The neck of a robot's arc welding torch carries current, shielding gas and a 4 mm wire liner from its holder to the gas diffuser. It enters the holder 45 mm deep, in a bore of 18.1 mm; there a slit cone grips it and passes the current, and an O-ring seals it 6 mm from its end. A 3 mm pin, 13 mm from that end and square to the plane of the bend, sets its direction. The other end stands 142 mm below the holder's face and 80 mm aside, pointing 45° outward, and takes the diffuser's M14 × 2 thread, 14 mm long. The current is 350 A at 60% duty, close to the arc's heat. The yearly need is 100.

One thick copper tube can do all three jobs: its wall carries the current, and its bore holds the liner with gas flowing round it. The holder sets the outside at 18 mm. A 12 mm bore leaves 141 mm² of copper, which carries 271 A effective at 1.9 A/mm² and heats by only about 2 W. Round the 4 mm liner, 100 mm² stay open for gas.

The 3 mm wall also takes the diffuser's thread. It is cut 17 mm deep, and 2 mm of wall remain outside it. The bend is 45° on a 100 mm radius, over five times the tube's diameter, so the bore stays round and the liner slides in. Straight lengths of 65 mm and 72 mm bring the end to its place, and give the cone and O-ring a true cylinder. The tube is bent first, then tapped, and the pin's hole is reamed in a jig so that it sits square to the bend. The hole opens into the gas bore below the O-ring, so it is reamed for a press fit, and the pin closes it.

In its groove the O-ring stands 0.4 mm into the tube's way, so a square edge on the end that enters the holder would cut it as it slides through. That end therefore has a chamfer 2 mm long and 0.5 mm deep, which enters the ring freely and then spreads it. It is rounded off where it meets the outside, and the ring, 6 mm from the end, still seals on the full 18 mm.

The model, in CadQuery:

```python
"""Torch neck, hanging down from its holder, whose face is at z = SENSOR_END; the bend leads toward -x."""

import cadquery as cq

SENSOR_END = -325
NECK_TUBE = 18
NECK_BORE = 12
NECK_IN = 45
NECK_OUT = 20
NECK_R = 100
NECK_BEND = 45
NECK_END = 72
NECK_THREAD = (14, 17)
NECK_LEAD = (2, 0.5, 2)  # chamfer that spreads the holder's O-ring: length, depth, and radius where it meets the outside
NECK_KEY = (3, SENSOR_END + 32)  # for the pin that sets the neck's direction in its holder: diameter, z
NECK_TIP = cq.Plane(
    cq.Location((-NECK_R, 0, SENSOR_END - NECK_OUT), (0, NECK_BEND, 0))
    * cq.Location((NECK_R, 0, -NECK_END))
)


def ring(plane):
    return cq.Workplane(plane).circle(NECK_TUBE / 2).circle(NECK_BORE / 2)


def swan_neck():
    start = cq.Plane.named("XY", origin=(0, 0, SENSOR_END - NECK_OUT))
    inside = ring(start).extrude(NECK_IN + NECK_OUT)
    bend = ring(start).revolve(NECK_BEND, (-NECK_R, 0, 0), (-NECK_R, 1, 0))
    straight = ring(NECK_TIP).extrude(NECK_END)
    return inside.union(bend).union(straight)


def lead_in():
    """What the chamfer takes off the end in the holder; it reaches past the tube on both sides."""
    (long, deep, _), r, top = NECK_LEAD, NECK_TUBE / 2, SENSOR_END + NECK_IN
    return (
        cq.Workplane("XZ")
        .polyline([(r - 2 * deep, top + long), (r + deep, top - 2 * long), (r + deep, top + long)])
        .close()
        .revolve(360, (0, 0, 0), (0, 1, 0))
    )


neck = (
    swan_neck()
    .cut(lead_in())
    .edges("%CIRCLE")
    .edges(">>Z[-2]")  # the chamfer's lower edge
    .fillet(NECK_LEAD[2])
)
thread = cq.Workplane(NECK_TIP).circle(NECK_THREAD[0] / 2).extrude(NECK_THREAD[1])
key = cq.Workplane("XZ", origin=(0, 0, NECK_KEY[1])).circle(NECK_KEY[0] / 2).extrude(-NECK_TUBE)

result = neck.cut(thread).cut(key)
```
